A servo motor and its tachogenerator share one shaft, which turns at 3000 rpm and passes 7 Nm at peak, with 134 N radially 17 mm ahead of the mounting face and 180 N pushed rearward. Measured rearward from that face, it carries a coupling on 11 mm diameter from −30 mm with a 4 × 4 × 20 mm key, clear of a spigot that ends at −2.5; a 12 mm bearing from 1.5 to 11.5 with a DIN 471 circlip ahead of it; a 15 mm bore lamination stack from 31 to 98, then a 14 mm bore ring 12 mm long; a 12 mm bore commutator from 118 to 140; a 10 mm bearing from 142 to 150; an 8 mm bore hub from 154 to 188, with a set screw at 157; and an encoder on 6 mm diameter up to 209. The yearly need is 3,000.

All the rotor's parts must slide on from an end, so the diameters fall away from one 18 mm collar between 11.5 and 31 mm. The collar stops the front bearing on one side and the stack on the other.

The material is stainless steel 420, bought hardened and tempered with 600 MPa yield, then turned, knurled, milled and ground. The weakest place in torsion is the keyway, 2.5 mm deep: a round core of 8.5 mm remains, and 7 Nm stresses it to 58 MPa.

The stack sits on a straight knurl with crests ground to 15.06 mm, which grips the sheets under reversing torque. Ring and commutator seats are 0.03 mm over nominal for a press fit. Reliefs 0.15 mm deep let the grinding wheel run out. A shoulder at −4 mm stops the coupling 1.5 mm short of the spigot, and a flat 4 mm long takes the hub's set screw.

The model, in build123d:

```python
"""Shaft. The straight knurl under the stack, whose crests are ground to size, is drawn plain"""

from math import cos, radians, sin
from types import SimpleNamespace
from build123d import *

PRESS = 0.03
SLIP = 0.04
KNURL_PRESS = 0.06
JOURNAL_FIT = 0.005
EDGE = 0.5
LEAD_IN = 0.3
KEY_ANGLE = 180  # key and set screw
SHIELD_L = 27.5
SPIGOT_L = 2.5
REGISTER_L = 3
YOKE_AT, YOKE_L = SHIELD_L, 84
HOUSING_AT = YOKE_AT + YOKE_L - REGISTER_L
HOUSING_L = 44
FRONT = SimpleNamespace(bore=12, d=32, width=10, ball=6, balls=7, at=1.5)  # 6201
REAR = SimpleNamespace(bore=10, d=26, width=8, ball=4.8, balls=7, at=142)  # 6000
SHAFT_CLIP = SimpleNamespace(groove_d=11.5, groove_w=1.1, t=1, back=1.8, lug=3.3, eye=1.7)  # DIN 471
RING_AT = HOUSING_AT + HOUSING_L
RING_L = 27
CARRIER_AT = RING_AT + RING_L
CARRIER_L = 13.5
SHEET_T = 0.5
STACK = SimpleNamespace(at=31, length=67, d=53, bore=15, tooth=3.3, root=15, top=25.4, neck=25.9, mouth=1.8)
COMMUTATOR = SimpleNamespace(at=118, length=22, d=30, bore=12, gap=0.7, core=12.2, foot=10.4, neck_w=1.2, foot_w=1.8, undercut=0.7)
TACHO_COMMUTATOR = SimpleNamespace(at=177, length=11, d=20, bore=10.5, gap=0.4, core=8.5, foot=7.6, neck_w=0.7, foot_w=1, undercut=0.4)
OUTPUT_D, OUTPUT_L, STUB_D, STUB_L = 11, 30, 6, 16
KEY_W, KEY_L, KEY_AT, KEYWAY_DEPTH = 4, 20, -17, 2.5  # DIN 6885 A
HUB_STOP, HUB_STOP_EDGE = SPIGOT_L + 1.5, 0.1  # the shoulder stops a hub clear of the spigot
COLLAR_D, STACK_RING_BORE, TACHO_SEAT_D, FLAT_R, FLAT_L = 18, 14, 8, 3.5, 4
STACK_END = STACK.at + STACK.length
TACHO_HUB_AT = 154
TACHO_COLLAR_L = 6
SET_SCREW_AT = TACHO_HUB_AT + TACHO_COLLAR_L / 2
TACHO_HUB_END = TACHO_COMMUTATOR.at + TACHO_COMMUTATOR.length
SHAFT_END = CARRIER_AT + CARRIER_L + STUB_L
SHAFT_STEPS = [  # diameter, from, to
    (OUTPUT_D, -OUTPUT_L, -HUB_STOP),
    (FRONT.bore + JOURNAL_FIT, -HUB_STOP, FRONT.at + FRONT.width),
    (COLLAR_D, FRONT.at + FRONT.width, STACK.at),
    (STACK.bore + KNURL_PRESS, STACK.at, STACK_END - SHEET_T),
    (STACK_RING_BORE + PRESS, STACK_END - SHEET_T, COMMUTATOR.at),
    (COMMUTATOR.bore + PRESS, COMMUTATOR.at, REAR.at),
    (REAR.bore + JOURNAL_FIT, REAR.at, TACHO_HUB_AT),
    (TACHO_SEAT_D - SLIP / 2, TACHO_HUB_AT, TACHO_HUB_END),
    (STUB_D, TACHO_HUB_END, SHAFT_END),
]
RELIEF_W, RELIEF_DEPTH = SHAFT_CLIP.groove_w, 0.15  # run-outs for the grinding wheel
SHAFT_RELIEFS = [(SHAFT_STEPS[1][0], SHAFT_STEPS[1][2] - RELIEF_W), *[step[:2] for step in SHAFT_STEPS[3:]]]
ON_BASE = (Align.CENTER, Align.CENTER, Align.MIN)


def polar(r, angle, z=0):
    return (r * cos(radians(angle)), r * sin(radians(angle)), z)


def radial(r, angle, z):
    """The plane that looks outward at that place, with its x along the shaft."""
    return Plane(polar(r, angle, z), x_dir=(0, 0, 1), z_dir=polar(1, angle))


def rims(part, *places):
    """The round edges at each (diameter, z)."""
    circles = part.edges().filter_by(GeomType.CIRCLE)
    return [e for e in circles for d, z in places if abs(2 * e.radius - d) < 1e-3 and (e.arc_center - Vector(0, 0, z)).length < 1e-3]


def stepped(steps, bore=0):
    """Half the section of a stepped shaft."""
    return [(bore / 2, steps[0][1]), *[(d / 2, z) for d, *ends in steps for z in ends], (bore / 2, steps[-1][2])]


with BuildPart() as shaft:
    with BuildSketch(Plane.XZ):
        Polygon(*stepped(SHAFT_STEPS), align=None)
        with Locations((SHAFT_CLIP.groove_d / 2, FRONT.at)):
            Rectangle(1, SHAFT_CLIP.groove_w, align=(Align.MIN, Align.MAX), mode=Mode.SUBTRACT)
        with Locations(*[(d / 2 - RELIEF_DEPTH, z) for d, z in SHAFT_RELIEFS]):
            Rectangle(1, RELIEF_W, align=Align.MIN, mode=Mode.SUBTRACT)
    revolve(axis=Axis.Z)
    chamfer(rims(shaft, (OUTPUT_D, -OUTPUT_L), (STUB_D, SHAFT_END)), EDGE)
    chamfer(rims(shaft, *[(d, end) for d, _, end in SHAFT_STEPS[3:-1]]), LEAD_IN)
    chamfer(rims(shaft, SHAFT_STEPS[1][:2]), HUB_STOP_EDGE)
    with BuildSketch(radial(OUTPUT_D / 2, KEY_ANGLE, KEY_AT)):
        SlotOverall(KEY_L, KEY_W)
    extrude(amount=-KEYWAY_DEPTH, mode=Mode.SUBTRACT)
    with Locations(radial(FLAT_R, KEY_ANGLE, SET_SCREW_AT)):
        Box(FLAT_L, TACHO_SEAT_D, 1, align=ON_BASE, mode=Mode.SUBTRACT)

result = shaft.part
```
